- The moving iron of a 0.4 W solenoid that works a pilot air valve.
- Datum: underside of the lower flux plate, heights upward.
- Pole: flat face, 5.8 x 2.8 mm, at 8.5. The armature must rise 0.2 mm to it and let go when the current stops.
- Guide: a 5.95 x 2.95 mm bore in the coil's bobbin. From 0 to 2.4 steel flux plates surround the armature, with an opening of 6.05 x 3.05 mm.
- Valve stem: 0.3 mm wire on the centre line, its tip at 1.0. At rest the armature sits on it alone. A fixed seat below reaches up to −0.4.
- A 1.1 mm spring in the pole presses the top with 0.34 N.
- Damp air; 200,000 a year.

It has to carry flux, resist damp and cost little, so it is pressed and sintered from ferritic stainless powder. The shape is a plain prism of 5.8 x 2.8 mm, matching the pole's face and clearing the bobbin by 0.075 mm a side.

Its length above the stem's tip, 7.3 mm, decides the stroke. From 0 to 8.3 it leaves the 0.2 mm gap below the pole. Sintering alone will not hold that, so the top is ground, and the armature for each valve is picked from ground lengths to suit. These are measured from a 0.3 mm pin in the stem's hole, as any error in the hole's depth goes straight into the stroke.

A 0.4 mm hole in the underside takes the stem's tip 1.0 mm deep. The armature's foot then hangs 0.4 mm above the fixed seat, and the whole spring force goes through the stem.

Bare steel on steel could stick to the pole after the current stops. A PTFE coat keeps the faces apart, and the spring pushes the armature off.

The part in CadQuery (millimetres):

```python
"""Armature. Its underside, at 0 in the brief, lies at Z = 11.8 here. Rests on the valve stem alone. It is picked from ground lengths to give the stroke; its PTFE coat keeps it from sticking to the pole."""

import cadquery as cq

PILOT_Z = (0.7, 11.8)
CORE_L = 5.8
CORE_W = 2.8
CORE_R = 0.5
POLE_Z = 20.3
AIR_GAP = 0.2
STEM_D = 0.3
STEM_SOCKET = 1


def drilled(at, drill, depth):
    """The room that a drill leaves."""
    return (
        cq.Workplane("XZ", origin=at)
        .polyline([(0, 0), (drill / 2, 0), (drill / 2, depth), (0, depth + 0.3 * drill)])
        .close()
        .revolve(360, (0, 0, 0), (0, 1, 0))
    )


blank = (
    cq.Workplane("XY", origin=(0, 0, PILOT_Z[1]))
    .rect(CORE_L, CORE_W)
    .extrude(POLE_Z - AIR_GAP - PILOT_Z[1])
    .edges("|Z")
    .fillet(CORE_R)
)

result = blank.cut(drilled((0, 0, PILOT_Z[1]), STEM_D + 0.1, STEM_SOCKET - 0.03))
```
